This housing holds the signal contacts on the robot half of a tool changer and joins them to cables. Datum: its coupling face, z = 0; x runs outward from the changer's axis.

1. Foot: on a ledge at z = -16, by three M6 screws at radius 104 mm, 10.3 degrees apart. Ring dowels, 10 mm, stand 2.5 mm up round the outer two. The raised plate ends at radius 95.5 mm, the ledge at 112.5 mm.
2. A mating oval collar, 41.9 x 63.9 mm, centred on x = 145, enters 8.5 mm and must be centred.
3. Two contact inserts at y = ±15 have 20 mm tails; their carrier takes M3 screws at x = 132 and 158.
4. End plate at x = 220: M4 at y = ±43.5, z = -8 and -48.
5. Connector blocks on y = ±48.5: M4 at x = 203 and 215, z = -28; 8 mm wire sleeves at x = 212, z = -17 and -39.
6. Stay within ±15.5 degrees near the plate, and 62 mm deep.
7. Spatter, water, electrical noise. 200 a year.

Electrical noise and spatter call for a closed metal shell, so this is 6061, milled from flat bar, tumbled and nickel plated. At 200 a year that needs no casting tool.

The outline is a wedge of ±14.5 degrees that becomes parallel at 97 mm wide, where the connector blocks sit. Depth is 56 mm. Below the 16 mm foot the heel is cut back to radius 113.5 mm, which clears the plate's rim.

A 14 mm deep oval well, 42 x 64 mm, leaves the collar 0.05 mm a side, and a 0.6 mm chamfer leads it in. Behind each insert a 22 mm bore, with a seal seat at its mouth, meets an 18 mm duct to the wiring room. The room is 76 x 40 mm and 46 mm deep, open at the end so that wiring is done before the plate goes on.

That width leaves side walls of 10.5 mm, in which the blocks' M4 holes end about 1 mm short of the room and need no seal.

The model, in CadQuery:

```python
"""Signal housing."""

import math
import cadquery as cq

STATION_R = 104
STATION_PITCH = 10.3
MODULE_H = 56
FOOT_T = 16
ROOT_R = 96.5
HEEL_R = 113.5
LOCATOR_D, LOCATOR_L = 10, 5  # ring dowels round the foot screws set each module in line with its mate
WEDGE_HALF = 14.5
WEDGE_W = 97
WEDGE_END = 220
MID_Z = -MODULE_H / 2
WELL_X = 145
WELL_L = 64
WELL_W = 42
WELL_END_R = 16.5
WELL_DEPTH = 14
FIELD_Y = 15
CARRIER_SCREW_X = 13
WELL_LEAD = 0.6
ROOM_W, ROOM_H, ROOM_R, ROOM_DEPTH, DUCT_Z = 76, 40, 8.5, 46, -34
END_SCREWS = [(y, MID_Z + z) for y in (-43.5, 43.5) for z in (-20, 20)]
SIDE_PITCH = 22
SIDE_WIRE_X = 212
SIDE_SCREWS = (203, 215)
WIRE_SLEEVE_D = 8
PITCH = {3: 0.5, 4: 0.7}
CLEARANCE = {6: 6.6}
COUNTERBORE = {6: 11}
DRILL_POINT = 140
SEAL_DEPTH = 1.15  # of the seat of a face seal with a 1.5 cord


def tan(angle):
    return math.tan(math.radians(angle))


def polar(r, angle):
    return r * math.cos(math.radians(angle)), r * math.sin(math.radians(angle))


def ring(r, angles):
    return [polar(r, a) for a in angles]


def stations(count, middle=0):
    return ring(STATION_R, [middle + (k - (count - 1) / 2) * STATION_PITCH for k in range(count)])


def plain(d, depth):
    """A drilled hole, down from the origin, with the drill's point below its depth."""
    r = d / 2
    tip = r / tan(DRILL_POINT / 2)
    return (
        cq.Workplane("XZ")
        .polyline([(0, 0), (r, 0), (r, -depth), (0, -depth - tip)])
        .close()
        .revolve(360, (0, 0, 0), (0, 1, 0))
    )


def tapped(m, length):
    pitch = PITCH[m]
    thread = cq.Workplane("XY").circle(m / 2).extrude(-length)
    return plain(round(m - pitch, 1), length + 2.5 * pitch).union(thread)


def bore(body, plane, points, tool):
    """Cuts a hole into the body at each point of a workplane."""
    hole = tool.val()
    return body.copyWorkplane(plane).pushPoints(points).cutEach(lambda loc: hole.moved(loc), True)


def wedge(half, width, end, root_r):
    """A module's body: radial sides from the root's arc, parallel ones beyond the knee."""
    knee = width / 2 / tan(half)
    return (
        cq.Workplane("XY")
        .moveTo(*polar(ROOT_R, -half))
        .lineTo(knee, -width / 2)
        .lineTo(end, -width / 2)
        .lineTo(end, width / 2)
        .lineTo(knee, width / 2)
        .lineTo(*polar(ROOT_R, half))
        .threePointArc((ROOT_R, 0), polar(ROOT_R, -half))
        .close()
        .extrude(-MODULE_H)
        .edges("|Z").edges(">>X[-2]").fillet(30)
        .edges("|Z").edges("<X").fillet(root_r)
    )


def oval():
    """The contact well: two end arcs joined by two flatter ones."""
    r, half, reach = WELL_END_R, WELL_W / 2, WELL_L / 2 - WELL_END_R
    big = (reach ** 2 + half ** 2 - r ** 2) / (2 * (half - r))
    x, y = r * (big - half) / (big - r), reach * big / (big - r)
    return (
        cq.Workplane("XY")
        .moveTo(WELL_X + x, -y)
        .threePointArc((WELL_X + half, 0), (WELL_X + x, y))
        .threePointArc((WELL_X, reach + r), (WELL_X - x, y))
        .threePointArc((WELL_X - half, 0), (WELL_X - x, -y))
        .threePointArc((WELL_X, -reach - r), (WELL_X + x, -y))
        .close()
    )


FIELDS = [(WELL_X, -FIELD_Y), (WELL_X, FIELD_Y)]
CARRIER_SCREWS = [(WELL_X - CARRIER_SCREW_X, 0), (WELL_X + CARRIER_SCREW_X, 0)]
SIDE_LEVELS = (MID_Z - SIDE_PITCH / 2, MID_Z + SIDE_PITCH / 2)

top = cq.Workplane("XY")
foot_back = cq.Workplane(cq.Plane(origin=(0, 0, -FOOT_T), xDir=(1, 0, 0), normal=(0, 0, -1)))
well_floor = cq.Workplane("XY", origin=(0, 0, -WELL_DEPTH))
room_floor = cq.Workplane("YZ", origin=(WEDGE_END - ROOM_DEPTH, 0, 0))
end_face = cq.Workplane("YZ", origin=(WEDGE_END, 0, 0))
right_side = cq.Workplane("XZ", origin=(0, -WEDGE_W / 2, 0))
left_side = cq.Workplane("ZX", origin=(0, WEDGE_W / 2, 0))

heel = cq.Workplane("XY", origin=(0, 0, -FOOT_T)).circle(HEEL_R).extrude(FOOT_T - MODULE_H)

wiring_room = (
    cq.Workplane("YZ", origin=(WEDGE_END - ROOM_DEPTH, 0, MID_Z))
    .rect(ROOM_W, ROOM_H)
    .extrude(ROOM_DEPTH)
    .edges("|X")
    .fillet(ROOM_R)
)

well_mouth = cq.selectors.BoxSelector(
    (WELL_X - WELL_W / 2 - 1, -WELL_L / 2 - 1, -1),
    (WELL_X + WELL_W / 2 + 1, WELL_L / 2 + 1, 1),
    boundingbox=True,
)

shell = (
    wedge(WEDGE_HALF, WEDGE_W, WEDGE_END, 7)
    .cut(heel)
    .cut(oval().extrude(-WELL_DEPTH))
    .edges(well_mouth)
    .chamfer(WELL_LEAD)
    .cut(wiring_room)
)

# foot screws
shell = shell.copyWorkplane(top).pushPoints(stations(3)).cboreHole(CLEARANCE[6], COUNTERBORE[6], 6.5)
# ring dowels
shell = (
    shell.copyWorkplane(foot_back)
    .pushPoints(stations(3)[::2])
    .cskHole(LOCATOR_D, LOCATOR_D + 0.6, 90, depth=LOCATOR_L / 2 + 0.3)
)
# insert tails and their seals
shell = (
    shell.copyWorkplane(well_floor)
    .pushPoints(FIELDS)
    .cboreHole(22, 25, SEAL_DEPTH, depth=-DUCT_Z - WELL_DEPTH + 8)
)
# carrier screws
shell = bore(shell, well_floor, CARRIER_SCREWS, tapped(3, 8.5))
# wire ducts
shell = bore(
    shell, room_floor, [(y, DUCT_Z) for _, y in FIELDS], plain(18, WEDGE_END - ROOM_DEPTH - WELL_X)
)
# end plate screws
shell = bore(shell, end_face, END_SCREWS, tapped(4, 11))
# side block screws
shell = bore(shell, right_side, [(x, MID_Z) for x in SIDE_SCREWS], tapped(4, 7.2))
shell = bore(shell, left_side, [(MID_Z, x) for x in SIDE_SCREWS], tapped(4, 7.2))
# side block wires, through both walls
shell = (
    shell.copyWorkplane(right_side)
    .pushPoints([(SIDE_WIRE_X, z) for z in SIDE_LEVELS])
    .hole(WIRE_SLEEVE_D)
)

result = shell
```
